An airspeed sensor needs the still-air pressure from the side of a drone's fuselage. The skin there is gently curved ABS, 0.95 mm thick, with a 6 mm hole drilled square to the aircraft's centre plane. The skin leans about 16° to that plane, inward toward the top and the nose. This fitting must bring the pressure from that hole to a soft silicone hose of 5 mm outside diameter, which also pushes onto 3 mm nipples at the sensor. Nothing may stand out of the skin or leave a hollow in it, since either would disturb the reading. A second 6 mm hole, 18 mm below the first, must stay open, and there is 45 mm of depth inside for the fitting and the bend of its hose. It must not leak. We build 150 aircraft a year with one each.

The reading depends on a flush outer face and a tight path to the hose. Sintered PA12 lets the face and the flange follow the curved skin exactly. Bare sintered nylon can seep air, so the piece is painted, which seals it.

A 5.7 mm plug stands in the 6 mm hole and ends level with the outer surface. The 0.15 mm gap round it must be filled with glue and wiped level, or it stays as a groove in the skin. Behind the skin a 14 mm flange, about 4 mm thick at its middle, and with the lean of the skin from under 2 mm at its upper front edge to nearly 6 mm at its lower rear one, gives a glue ring of roughly 126 mm². Its 7 mm radius stays well clear of the lower hole.

The nipple is 4 mm across and 7 mm long, so the hose stretches over it and grips; a 0.3 mm chamfer helps it on. A straight 2 mm bore runs from end to end. The whole fitting reaches 12 mm in from the skin, which leaves the hose 33 mm to bend in.

CAD program (build123d, mm):

```python
"""Static port. Lies flush in the upper hole of the right flank, where the air has nearly its free pressure. Its flange is bonded
behind the skin, and its nipple takes the hose"""

import math
from bisect import bisect
from functools import cache, partial
from build123d import *

HULL_WALL = 0.95
SEAM = 0.08  # half the glue line between two shells
BOND = 0.06  # glue line between a shell and what it covers
DRAFT = 2
UPPER, LOWER = 1, -1
PLAY = 0.3  # of a bonded seat in a cut or sintered piece
HULL_ROWS = [
    (0, 0, 191, 191, 2.0, 2.2),
    (25, 39, 172, 224, 2.1, 2.4),
    (90, 66, 154, 264, 2.3, 2.8),
    (170, 80, 142, 288, 2.6, 3.2),
    (320, 90, 131, 309, 3.2, 3.5),
    (450, 90, 130, 311, 3.6, 3.5),
    (600, 89, 130, 295, 3.6, 3.5),
    (700, 81, 134, 280, 3.3, 3.5),
    (790, 60, 158, 266, 3.1, 3.2),
    (880, 34, 194, 249, 3.0, 3.0),
]
NOSE_Z = HULL_ROWS[0][2]
SEAM_RISE = 2
PORT_Y, PORT_Z, PORT_D = 160, (214, 232), 6
PITOT_BORE = 2
STATIC_FLANGE, STATIC_NIPPLE = (14, 5), (4, 12)  # diameter, and how far each reaches in from the skin
ADD, CUT, KEEP = Mode.ADD, Mode.SUBTRACT, Mode.INTERSECT
X, Y, Z = Vector(1, 0, 0), Vector(0, 1, 0), Vector(0, 0, 1)


def sin(degrees):
    return math.sin(math.radians(degrees))


def cos(degrees):
    return math.cos(math.radians(degrees))


def tan(degrees):
    return math.tan(math.radians(degrees))


def steps(start, end, count):
    return [start + (end - start) * k / count for k in range(count + 1)]


def about(middle, width):
    return middle - width / 2, middle + width / 2


def boss(start, way, d, length, mode=ADD):
    with Locations(Plane(start, z_dir=way).location):
        Cylinder(d / 2, length, align=(Align.CENTER, Align.CENTER, Align.MIN), mode=mode)


def bore(start, way, d, length, lead=0):
    """A hole, with a lead-in chamfer at its mouth."""
    boss(start, way, d, length, CUT)
    if lead:
        with Locations(Plane(start, z_dir=way).location):
            Cone(d / 2 + lead, d / 2, lead, align=(Align.CENTER, Align.CENTER, Align.MIN), mode=CUT)


def curve(points):
    return Edge.make_spline([Vector(p) for p in points], parameters=list(range(len(points))))


def closed(*runs):
    """A wire through runs of points: each run is a spline, and straight lines link the runs."""
    edges = []
    for run, following in zip(runs, runs[1:] + runs[:1]):
        if len(run) > 1:
            edges.append(curve(run))
        if (Vector(run[-1]) - Vector(following[0])).length > 1e-6:
            edges.append(Edge.make_line(run[-1], following[0]))
    return Wire(edges)


def solve(rising, low, high):
    """Where a rising function passes zero."""
    for _ in range(30):
        middle = (low + high) / 2
        low, high = (middle, high) if rising(middle) < 0 else (low, middle)
    return low


def faired(rows, at, scale):
    """The sizes between the rows, on curves that never overshoot; scale opens out the blunt end."""
    knots, x = [scale(r[0]) for r in rows], scale(at)
    k = min(max(bisect(knots, x) - 1, 0), len(rows) - 2)
    span = knots[k + 1] - knots[k]
    t, sizes = (x - knots[k]) / span, []
    for column in list(zip(*rows))[1:]:
        rates = [(column[i + 1] - column[i]) / (knots[i + 1] - knots[i]) for i in (max(k - 1, 0), k, min(k + 1, len(rows) - 2))]
        p, q = (2 * a * b / (a + b) if a * b > 0 else 0 for a, b in zip(rates, rates[1:]))
        sizes.append((1 - t) ** 2 * ((1 + 2 * t) * column[k] + t * span * p) + t * t * ((3 - 2 * t) * column[k + 1] + (t - 1) * span * q))
    return sizes


@cache
def hull_sizes(y):
    return faired(HULL_ROWS, y, lambda v: math.sqrt(max(v, 0)))


def oval_point(sizes, seam_z, draft, side, y, t):
    """A point of a half section; t runs from the left seam (0) to the right one (1)."""
    half, belly, back, above, below = sizes
    height, power = (back - seam_z, above) if side == UPPER else (seam_z - belly, below)
    across, up = cos(180 * t), sin(180 * t)
    r = (abs(across) ** power + abs(up) ** power) ** (-1 / power)
    return Vector((half - tan(draft) * height * r * up) * r * across, y, seam_z + side * (SEAM + (height - SEAM) * r * up))


def hull_point(side, y, t):
    return oval_point(hull_sizes(y), NOSE_Z + y * tan(SEAM_RISE), DRAFT, side, y, t)


def inward(surface, s, t):
    along = surface(s + 0.01, t) - surface(s - 0.01, t)
    around = surface(s, min(t + 1e-4, 1)) - surface(s, max(t - 1e-4, 0))
    normal = along.normalized().cross(around.normalized()).normalized()
    return normal if normal.dot((surface(s, 0) + surface(s, 1)) / 2 - surface(s, t)) > 0 else -normal


def under(surface, axis, s, t, depth):
    """The point in the plane of station s that lies depth under the surface."""
    source, point = s, surface(s, t)
    for _ in range(3 if depth else 0):
        point = surface(source, t) + inward(surface, source, t) * depth
        source += s - point.dot(axis)
    return point + axis * (s - point.dot(axis))


def oval_run(surface, y, depth=0):
    points = [under(surface, Y, y, t, depth) for t in steps(0, 1, 24)]
    for end in (0, -1):
        points[end] = Vector(points[end].X, y, surface(y, 0).Z)
    return points


def ring(point, y, depth):
    upper, lower = (oval_run(partial(point, side), y, depth) for side in (UPPER, LOWER))
    return upper, [upper[-1], *lower[-2:0:-1], upper[0]]


def oval_slice(point, stations, depth):
    return Solid.make_loft([closed(*ring(point, y, depth)) for y in stations])


STATIC_PORT = Plane(hull_point(UPPER, PORT_Y, solve(lambda t: PORT_Z[1] - hull_point(UPPER, PORT_Y, t).Z, 0.5, 1)), x_dir=Y, z_dir=X).location

def hull(depth):
    return oval_slice(hull_point, steps(*about(PORT_Y, 2 * STATIC_FLANGE[0]), 4), depth).moved(STATIC_PORT.inverse())

with BuildPart() as fitting:
    for (d, reach), depth in ((STATIC_FLANGE, HULL_WALL + BOND), ((PORT_D - PLAY, STATIC_FLANGE[1]), 0)):
        boss((0, 0, reach), -Z, d, 2 * reach)
        add(hull(depth), mode=KEEP)
    boss((0, 0, STATIC_FLANGE[1]), Z, STATIC_NIPPLE[0], STATIC_NIPPLE[1] - STATIC_FLANGE[1])
    chamfer(fitting.edges().sort_by(Axis.Z)[-1], 0.3)
    bore((0, 0, STATIC_NIPPLE[1]), -Z, PITOT_BORE, 2 * STATIC_NIPPLE[1])

result = fitting.part
```
